- One gear, used at two joints of a robot arm, takes a servo motor's torque into a cycloidal reducer.
- Datum: the motor's flange face.
- Shaft: Ø22, shoulder at 7 mm, end at 55 mm with an M5 thread, key 6 × 6 × 25 centred at 22.5 mm.
- Lip seal 35 × 50 × 7 at 10 to 17 mm, in a wall that ends at 23 mm with a Ø40 way through. Grease beyond it must not reach the motor.
- Three crank gears, module 1, 45 teeth, shift −0.3, on a 30 mm radius. They lie at 79.5 to 88.5 mm at one joint and 92.5 to 101.5 mm at the other.
- Behind them the gear's end may enter a Ø22 bore.
- Peak torque 21.6 N m, up to 3,500 rpm.
- 400 a year.

Teeth from 79 to 102 mm cover the crank gears of both joints, so one part number does for two. The 30 mm centres give 15 teeth at module 1, shifted +0.3 to match the cranks.

The rear is a Ø35 sleeve over the shaft, ground where the seal runs. A long M5 screw through the Ø5.8 bore holds the gear against the shaft's shoulder, and its head can take a sealing washer against the grease.

The neck is Ø12.8, just under the tooth root of 13.1, so the hob runs out freely if it is no larger than Ø40, which clears the sleeve's end by 1 mm; one of Ø50 would cut 1.7 mm into it. The neck is also the weakest section: 21.6 N m on Ø12.8 with a Ø5.8 bore gives about 55 MPa.

The keyway ends at 37 mm in a Ø30 recess, which gives the broaching tool's chips room. The piece is 16MnCr5, turned, broached, hobbed and case hardened, and its bore is ground with the seal track.

The part in build123d (millimetres):

```python
"""Input gear."""

import math
from collections import namedtuple
from functools import cache
from build123d import *

LEAD_IN = 0.5
BACKLASH = 0.1
CLEARANCE = {2: 2.4, 3: 3.4, 4: 4.5, 5: 5.5, 6: 6.6, 8: 9, 10: 11, 16: 18}
Round = namedtuple("Round", "start outside inside grooves recesses nose", defaults=((), (), None))  # steps (diameter, to); grooves outside and recesses inside (diameter, from, to); a cone at the end (diameter, length)


def top(z, x=0, y=0):
    return Plane((x, y, z), (1, 0, 0), (0, 0, 1))


def polar(r, angle):
    return r * math.cos(math.radians(angle)), r * math.sin(math.radians(angle))


def tip_diameter(gear):
    return gear.module * (gear.teeth + 2 + 2 * gear.shift)


Frame = namedtuple("Frame", "side corner flange pilot pilot_height circle screw shaft shaft_length end_screw brake cap cap_length")
FRAME_130 = Frame(130, 22, 12, 110, 6, 145, 8, 22, 55, 5, 26, 84, 46)
COLLAR = FRAME_130.pilot_height + 1  # the shoulder of a large motor's shaft
Key = namedtuple("Key", "shaft width length sunk to")  # DIN 6885 A, square; to: the floor of the hub's keyway
GEAR_KEY = Key(FRAME_130.shaft, 6, 25, 3.5, 13.8)
Gear = namedtuple("Gear", "module teeth shift", defaults=(0,))
INPUT_GEAR = Gear(1, 15, 0.3)
Race = namedtuple("Race", "bore outside width")
INPUT_SEAL = Race(35, 50, 7)
SLEEVE_END, INPUT_NECK, INPUT_TEETH, KEYWAY_END, CHIP_ROOM = 60, 12.8, (79, 102), 37, (30, 5)
INPUT_BLANK = Round(COLLAR, [(INPUT_SEAL.bore, SLEEVE_END), (INPUT_NECK, INPUT_TEETH[0]), (tip_diameter(INPUT_GEAR), INPUT_TEETH[1])],
                    [(FRAME_130.shaft, SLEEVE_END - 4), (CLEARANCE[5] + 0.3, INPUT_TEETH[1])], recesses=[(CHIP_ROOM[0], KEYWAY_END, KEYWAY_END + CHIP_ROOM[1])])


def outline(*points):
    """A face through corners (x, y) or (x, y, radius)."""
    spots, ends = [Vector(p[0], p[1]) for p in points], []
    for k, point in enumerate(points):
        at = spots[k]
        back, on = (spots[k - 1] - at).normalized(), (spots[(k + 1) % len(spots)] - at).normalized()
        r, half = point[2] if len(point) > 2 else 0, math.radians(back.get_angle(on)) / 2
        crown = at + (back + on).normalized() * (r / math.sin(half) - r) if r else None
        ends.append((at + back * (r / math.tan(half)), crown, at + on * (r / math.tan(half))))
    edges = []
    for (start, crown, end), (following, _, _) in zip(ends, ends[1:] + ends[:1]):
        if crown is not None:
            edges.append(Edge.make_three_point_arc(start, crown, end))
        if (following - end).length > 1e-6:
            edges.append(Edge.make_line(end, following))
    face = Face(Wire(edges))
    return face if face.normal_at().Z > 0 else outline(*points[::-1])


def panel(x0, x1, y0, y1, r=0):
    return outline((x0, y0, r), (x1, y0, r), (x1, y1, r), (x0, y1, r))


def disc(d, x=0, y=0):
    return Face(Wire.make_circle(d / 2, top(0, x, y)))


def raised(face, sketch, height, draft=0, mode=Mode.ADD):
    """Extrudes a sketch from a face, narrowing by the draft; into the face if the height is below 0."""
    placed = face.location * sketch
    return extrude([each if height > 0 else -each for each in placed.faces()], abs(height), taper=draft, mode=mode)


def turned(face, profile, mode=Mode.ADD):
    """Revolves corners (radius, height) or (radius, height, corner radius) about the face's normal."""
    section = face.location * Plane.XZ.location * outline(*profile)
    return revolve(section, Axis(face.origin, face.z_dir), mode=mode)


def stepped(start, steps, way, nose=None):
    """The corners of an outside (way 1) or a bore (way -1), with every edge that stands proud chamfered."""
    points = []
    for k, (d, end) in enumerate(steps):
        before, after = (way * (d - steps[i][0]) > 0 if 0 <= i < len(steps) else True for i in (k - 1, k + 1))
        r, edge = d / 2, d / 2 - way * LEAD_IN
        points += [(edge, start), (r, start + LEAD_IN)] if before and d else [(r, start)]
        points += [(r, end - LEAD_IN), (edge, end)] if after and d else [(r, end)]
        start = end
    return points[:-2] + [(r, end - nose[1]), (nose[0] / 2, end)] if nose else points


def lathed(piece):
    turned(top(0), stepped(piece.start, piece.outside, 1, piece.nose) + stepped(piece.start, piece.inside, -1)[::-1])
    for d, z0, z1 in piece.grooves:
        sleeve(d, 2 * d, z0, z1, Mode.SUBTRACT)
    for d, z0, z1 in piece.recesses:
        sleeve(0, d, z0, z1, Mode.SUBTRACT)


def toothed(gear, beyond=0):
    """Involute teeth of 20 degrees, the first on +x."""
    m, z, pressure = gear.module, gear.teeth, math.radians(20)
    base, tip, root = m * z / 2 * math.cos(pressure), tip_diameter(gear) / 2 + beyond, m * (z / 2 - 1.25 + gear.shift)
    at_base = (math.pi / 2 + 2 * gear.shift * math.tan(pressure) - BACKLASH / m) / z + math.tan(pressure) - pressure

    def half(r):
        roll = math.acos(min(base / r, 1))
        return math.degrees(at_base - math.tan(roll) + roll)

    start = max(base, root)
    radii, edges = (start, (start + tip) / 2, tip), []
    for k in range(z):
        mid, step = 360 * k / z, 360 / z
        edges += [Edge.make_line(polar(root, mid - half(start)), polar(start, mid - half(start)))] if start > root else []
        edges.append(Edge.make_three_point_arc(*(polar(r, mid - half(r)) for r in radii)))
        edges.append(Edge.make_three_point_arc(polar(tip, mid - half(tip)), polar(tip, mid), polar(tip, mid + half(tip))))
        edges.append(Edge.make_three_point_arc(*(polar(r, mid + half(r)) for r in radii[::-1])))
        edges += [Edge.make_line(polar(start, mid + half(start)), polar(root, mid + half(start)))] if start > root else []
        edges.append(Edge.make_line(polar(root, mid + half(start)), polar(root, mid + step - half(start))))
    return Face(Wire(edges))


def hobbed(gear, span):
    raised(top(span[0]), disc(tip_diameter(gear) + 2) - toothed(gear, 0.05), span[1] - span[0], mode=Mode.SUBTRACT)


def keyway(key, z0, z1):
    raised(top(z0), panel(0, key.to, -key.width / 2, key.width / 2), z1 - z0, mode=Mode.SUBTRACT)


def sleeve(bore, outside, z0, z1, mode=Mode.ADD):
    return turned(top(0), [(bore / 2, z0), (outside / 2, z0), (outside / 2, z1), (bore / 2, z1)], mode)


@cache
def make_input_gear():
    """On the motor's shaft, at either joint. The lip seal runs on its sleeve."""
    with BuildPart() as gear:
        lathed(INPUT_BLANK)
        hobbed(INPUT_GEAR, INPUT_TEETH)
        keyway(GEAR_KEY, COLLAR, KEYWAY_END)
    return gear.part


result = make_input_gear()
```
